This cover closes the gear side of a small robot servo, flush with a 24.72 × 45.22 mm case; a 20 mm disc horn turns 5.8 mm above the seam, and an open-centred bracket is screwed on at 7.3 mm. Measured from the output axis and the seam, it holds a 13 × 3.5 mm ball bearing ending 5.0 mm up (390 N), and two 3.5 mm flanged bushes 13 and 24.25 mm below the axis, seated 1.8 mm up (360 and 145 N); it must clear a 5.9 mm spline and an 18.94 mm wheel at 13 mm below, rising 1.25 mm. It mates with 2 mm dowels at ±10.6, −19.4, case screws M2 at ±9.4, +7.1 and ±9.9, −32.8, and bracket screws M2 at ±10.25, −8.3 and −29; 5,000 a year are wanted in a black that does not flake.

Bearing and bushes set the gear centres, so I want all their seats cut in one clamping, from the seam side. Milled 6061-T6 allows that and takes black anodising, which a casting alloy does not take cleanly.

A rib 5.2 mm wide runs from the bearing housing to both bush holes and ties the three loads together. Around it the cover is pocketed to a 1 mm outer wall, with corners of 1.6 mm radius for a 3 mm cutter. The bearing's seat is 12.992 mm, a light press. The 6.2 mm shaft hole clears the spline by 0.15 mm all round.

Outside, a relief of 11.3 mm radius keeps the raised bracket faces clear of the 10 mm radius horn. The upper screw heads sink 1.6 mm, so the 1.5 mm heads stay below the horn seat. The lower ones sit in open corner pockets, level with the bracket face. A 14 mm wide panel stands 1.2 mm above it.

The part in CadQuery (millimetres):

```python
"""Front cover. The origin is on the output axis, 8.6 mm below the seam; +Z runs toward the horn, +Y toward the top end."""

import cadquery as cq

LENGTH = 45.22
WIDTH = 24.72
TOP = 10.11  # output axis to the top end
TOP_CORNER, LOW_CORNER, CORNER_R = 2.6, 1.5, 1.8
SEAT, LEDGE = 14.4, 15.9  # levels of horn seat and mounting ledge
FRONT_PANEL = 17.1
FRONT_SEAM = 8.6
LEDGE_Y, LEDGE_R, RELIEF_R = -5.7, 1.2, 11.3  # the relief clears a 20 mm disc horn
PANEL_W, PANEL_R = 14, 0.7
EDGE, EDGE_STOP = 0.2, 1.5  # edge break; it ends short of each step, where the cutter has no room
RECESS_D, RECESS_DEEP, SHAFT_HOLE = 10.6, 0.3, 6.2  # the hole just passes the spline; the bearing's shield lies right behind it
MOUNT_X = 10.25
MOUNT_Y = -8.3
FRONT_PITCH = 20.7
MOUNT_THREAD, MOUNT_DRILL = 4, 5.2
M2, M2_PITCH, M2_CLEAR = 2, 0.4, 2.2
SCREW_X, TOP_SCREW_Y, LOW_SCREW_X, LOW_SCREW_Y = 9.4, 7.1, 9.9, -32.8
COUNTERBORE, HEAD_SEAT = 4, 12.8
DOWEL_X = 10.6
DOWEL_Y = -19.4
DOWEL_SLIP, DOWEL_DEEP = 2.02, 3.4  # the covers' holes
# Gears: module, teeth, shift
MOTOR_PINION, WHEEL_1 = (0.3, 9, 0.4), (0.3, 68, -0.4)
PINION_1, WHEEL_2 = (0.3, 12, 0.4), (0.3, 63, -0.4)
WHEEL_3 = (0.4, 46, -0.325)
PINION_3, OUTPUT_GEAR = (0.5, 18, 0.2), (0.5, 34, -0.2)
BEARING_FIT = 0.008
COLLAR = 0.15
END_FLOAT = 0.2
BREAK = 0.1  # chamfer on teeth and small bores
LEAD_IN = 0.3
THIRD_SEAT, THIRD_LEVEL = 3, 6.85


def spacing(wheel, pinion):
    """Distance between the axes of two meshing gears."""
    return wheel[0] * (wheel[1] + pinion[1]) / 2


def tip_r(gear):
    module, teeth, shift = gear
    return module * (teeth / 2 + 1 + shift)


MIDDLE_PIN_Y = -spacing(OUTPUT_GEAR, PINION_3)
TOWER_Y = MIDDLE_PIN_Y - spacing(WHEEL_2, PINION_1)
MOTOR_Y = MIDDLE_PIN_Y - spacing(WHEEL_1, MOTOR_PINION)
BUSH_D = 3.5
FLANGE = 0.3
BUSH_HOLE = 3.3
COVER_THRUST = THIRD_LEVEL + THIRD_SEAT + COLLAR + END_FLOAT / 2  # levels of the flanges' faces
BEARING_OUTSIDE, BEARING_WIDTH, BEARING_LEVEL = 13, 3.5, 10.1
WALL, POCKET_R = 1, 1.6
HEAD_BOSS = 2.65
MOUNT_BOSS = 1.8
PIN_BOSS = 1.7
WHEEL_ROOM = 0.25
BEARING_WALL = 0.8
SEAT_RELIEF = 0.1
SEAT_RELIEF_D = 11.6
RIB_LEVEL, BUSH_BOSS_W = COVER_THRUST + FLANGE, 5.2


def pair(x, y):
    return [(-x, y), (x, y)]


FRONT_MOUNTS = pair(MOUNT_X, MOUNT_Y) + pair(MOUNT_X, MOUNT_Y - FRONT_PITCH)
TOP_SCREWS = pair(SCREW_X, TOP_SCREW_Y)
LOW_SCREWS = pair(LOW_SCREW_X, LOW_SCREW_Y)
FRONT_SCREWS = TOP_SCREWS + LOW_SCREWS
DOWELS = pair(DOWEL_X, DOWEL_Y)
AXIS = (0, 0)
MIDDLE_PIN = (0, MIDDLE_PIN_Y)
TOWER = (0, TOWER_Y)


def outline(start, end):
    return (
        cq.Workplane("XY", origin=(0, TOP - LENGTH / 2, start))
        .rect(WIDTH, LENGTH)
        .extrude(end - start)
        .edges("|Z and >Y")
        .chamfer(TOP_CORNER)
        .edges("|Z and <Y")
        .chamfer(LOW_CORNER)
        .edges("|Z")
        .fillet(CORNER_R)
    )


def below(y, start, end, width=2 * WIDTH):
    return cq.Workplane("XY", origin=(0, y - LENGTH / 2, start)).rect(width, LENGTH).extrude(end - start)


def discs(points, radius, start, end):
    return cq.Workplane("XY", origin=(0, 0, start)).pushPoints(points).circle(radius).extrude(end - start)


def corner_pockets(start, end):
    """The open pockets of the two lower front screws."""
    size = 2 * COUNTERBORE
    return (
        cq.Workplane("XY", origin=(0, 0, start))
        .pushPoints(pair(LOW_SCREW_X + (size - COUNTERBORE) / 2, LOW_SCREW_Y - (size - COUNTERBORE) / 2))
        .rect(size, size)
        .extrude(end - start)
        .edges("|Z")
        .fillet(COUNTERBORE / 2)
    )


def relieved(start, end):
    """The outline below the ledge's upper end, clear of the horn."""
    return outline(start, end).intersect(below(LEDGE_Y, start, end)).cut(discs([AXIS], RELIEF_R, start, end))


def ledge(start, end):
    return (
        relieved(start, end)
        .cut(corner_pockets(start, end))
        .edges("|Z")
        .filter(lambda e: abs(e.Center().x) > WIDTH / 2 - 0.01 and e.Center().y < MOTOR_Y)
        .fillet(LEDGE_R)
        .edges("|Z and <Y")
        .fillet(PANEL_R)
    )


def panel(start, end):
    """The panel runs up to the horn relief."""
    return relieved(start, end).intersect(below(LEDGE_Y, start, end, PANEL_W)).edges("|Z").fillet(PANEL_R)


def pocket(start, end, bosses, keep=None, leave=None):
    """The room inside the wall that a cutter reaches between bosses [(points, radius)]; keep and leave bound its centre."""
    reach = (
        cq.Workplane("XY", origin=(0, TOP - LENGTH / 2, start))
        .rect(WIDTH - 2 * (WALL + POCKET_R), LENGTH - 2 * (WALL + POCKET_R))
        .extrude(end - start)
    )
    for points, radius in bosses:
        reach = reach.cut(discs(points, radius + POCKET_R, start, end))
    if keep is not None:
        reach = reach.intersect(keep)
    if leave is not None:
        reach = reach.cut(leave)
    wires = reach.faces(">Z").val().outerWire().offset2D(POCKET_R)
    return cq.Workplane("XY", origin=(0, 0, end)).newObject(wires).toPending().extrude(start - end)


def bush_boss(start, end, grow=0):
    """The rib that runs from the output bearing to the far pin bush."""
    width = BUSH_BOSS_W + 2 * grow
    return cq.Workplane("XY", origin=(0, TOWER_Y / 2, start)).slot2D(width - TOWER_Y, width, 90).extrude(end - start)


FRONT_BOSSES = [(FRONT_SCREWS, HEAD_BOSS), (FRONT_MOUNTS, MOUNT_BOSS), (DOWELS, PIN_BOSS)]


def front_room(start, end):
    """As deep as the rib; the bosses give way to the third wheel."""
    return pocket(start, end, FRONT_BOSSES).union(discs([MIDDLE_PIN], tip_r(WHEEL_3) + WHEEL_ROOM, start, end))


def front_seat_room(start, end):
    """Round the bearing housing and the rib that carries both pin bushes."""
    bosses = FRONT_BOSSES + [([AXIS], BEARING_OUTSIDE / 2 + BEARING_WALL)]
    return pocket(start, end, bosses, below(TOP_SCREW_Y - HEAD_BOSS, start, end), bush_boss(start, end, POCKET_R))


def front_ledge_room(start, end):
    bosses = FRONT_BOSSES + [([AXIS], RELIEF_R + WALL)]
    return pocket(start, end, bosses, below(MOUNT_Y, start, end), bush_boss(start, end, POCKET_R))


def front_panel_room(start, end):
    keep = below(MOUNT_Y, start, end, PANEL_W - 2 * (WALL + POCKET_R))
    return pocket(start, end, [([AXIS], RELIEF_R + WALL)], keep, bush_boss(start, end, POCKET_R))


def tier(step, plain=None):
    """One step of a cover with its outer edge broken, except within plain, where the next step is in the cutter's way."""
    broken = step.faces(">Z").edges().chamfer(EDGE)
    return broken if plain is None else broken.union(step.intersect(plain))


def hole(places, d, start, end, thread=0, size=0, mouth=0):
    """Holes from one level to another, with a thread of that size and length, and a chamfer at the mouth."""
    way, first = (1 if end > start else -1), (size or d) / 2
    points = [(0, 0), (first + mouth, 0)]
    if mouth:
        points += [(first, mouth)]
    if thread:
        points += [(first, thread), (d / 2, thread)]
    points += [(d / 2, abs(end - start)), (0, abs(end - start))]
    room = (
        cq.Workplane("XZ")
        .polyline([(r, start + way * z) for r, z in points])
        .close()
        .revolve(360, (0, 0, 0), (0, 1, 0))
        .val()
    )
    return cq.Workplane("XY").pushPoints(places).eachpoint(lambda place: room.moved(place), True)


bearing_top = BEARING_LEVEL + BEARING_WIDTH
cover = (
    tier(outline(FRONT_SEAM, SEAT), below(LEDGE_Y + EDGE_STOP, FRONT_SEAM, SEAT))
    .union(tier(ledge(SEAT, LEDGE), below(0, SEAT, LEDGE, PANEL_W + 2 * EDGE_STOP)))
    .union(tier(panel(LEDGE, FRONT_PANEL)))
    .cut(hole([AXIS], RECESS_D, SEAT, SEAT - RECESS_DEEP, mouth=BREAK))
)
# Gear room, with the bearing housing and bush rib standing in it
cover = (
    cover.cut(front_room(FRONT_SEAM, RIB_LEVEL))
    .cut(front_seat_room(RIB_LEVEL, SEAT - WALL))
    .cut(front_ledge_room(SEAT - WALL, LEDGE - WALL))
    .cut(front_panel_room(LEDGE - WALL, FRONT_PANEL - WALL))
    .cut(hole([AXIS], BEARING_OUTSIDE - BEARING_FIT, RIB_LEVEL, bearing_top, mouth=LEAD_IN))
    .cut(hole([AXIS], SEAT_RELIEF_D, bearing_top, bearing_top + SEAT_RELIEF))
    .cut(hole([AXIS], SHAFT_HOLE, bearing_top, SEAT))
    .cut(hole([MIDDLE_PIN, TOWER], BUSH_D, RIB_LEVEL, RIB_LEVEL + BUSH_HOLE, mouth=EDGE))
    .cut(hole(DOWELS, DOWEL_SLIP, FRONT_SEAM, FRONT_SEAM + DOWEL_DEEP, mouth=LEAD_IN))
)
# Case screws and bracket holes
cover = (
    cover.cut(hole(FRONT_SCREWS, M2_CLEAR, FRONT_SEAM, LEDGE))
    .cut(hole(TOP_SCREWS, COUNTERBORE, SEAT, HEAD_SEAT))
    .cut(hole(FRONT_MOUNTS, M2 - M2_PITCH, LEDGE, LEDGE - MOUNT_DRILL, MOUNT_THREAD, M2, BREAK))
)

result = cover
```
